This is the stiff inner layer of a lamp's drum shade, and it has to hold a 0.5 mm white fabric round, which is glued to its outside. Two hoops of 3 mm wire, 352.8 mm across outside, are glued inside its ends; taking the lower hoop's centre as datum, the upper one is 271 mm above it. The upper hoop carries the shade and the lower one just hangs from this layer. A ribbon 0.5 mm thick is glued over the fabric along both edges, and rolled over the wall's ends onto the hoops. Light must pass evenly, with no dark stripe. The finished shade may be at most 400 mm across. A bulb of up to 100 W burns about 146 mm from the wall, and the top and bottom stay open. The yearly need is 20,000.

A cylinder this thin is best cut flat and rolled. I use white PVC sheet, 0.5 mm thick: it scatters the light, takes glue, and the hoops keep it round. Cut on a steel-rule die, the blank is 274 mm high, so its edges end level with the outer sides of the hoops, and about 1,110 mm long.

Rolled, its inside is 353 mm across, which leaves 0.08 mm a side for glue on the hoops. The ends meet in a butt joint with a 0.2 mm gap. An overlap would be twice as thick and show as a dark stripe. The fabric bridges the joint, if its own seam is set to one side.

PVC softens at fairly low heat. The open drum and the distance to the bulb help, but the wall's temperature with a 100 W bulb must be measured.

The model, in FreeCAD:

```python
"""Shade liner. z = 0 is its lower edge, 1.5 mm below the lower hoop's centre."""

import FreeCAD as App
import Part
from FreeCAD import Vector

SHADE_D = 356
SHADE_H = 275
CLOTH_T = 0.5
LINER_T = 0.5
SEAM_GAP = 0.2
CLOTH_R = SHADE_D / 2 - 2 * CLOTH_T  # inside radii
LINER_R = CLOTH_R - LINER_T


def tube(d, bore, length):
    return Part.makeCylinder(d / 2, length).cut(Part.makeCylinder(bore / 2, length))


r = LINER_R
t = LINER_T

seam = Part.makeBox(SEAM_GAP, SHADE_D, SHADE_H, Vector(-SEAM_GAP / 2, 0, 0))

result = tube(2 * (r + t), 2 * r, SHADE_H - 2 * CLOTH_T).cut(seam)
Part.show(result)
```
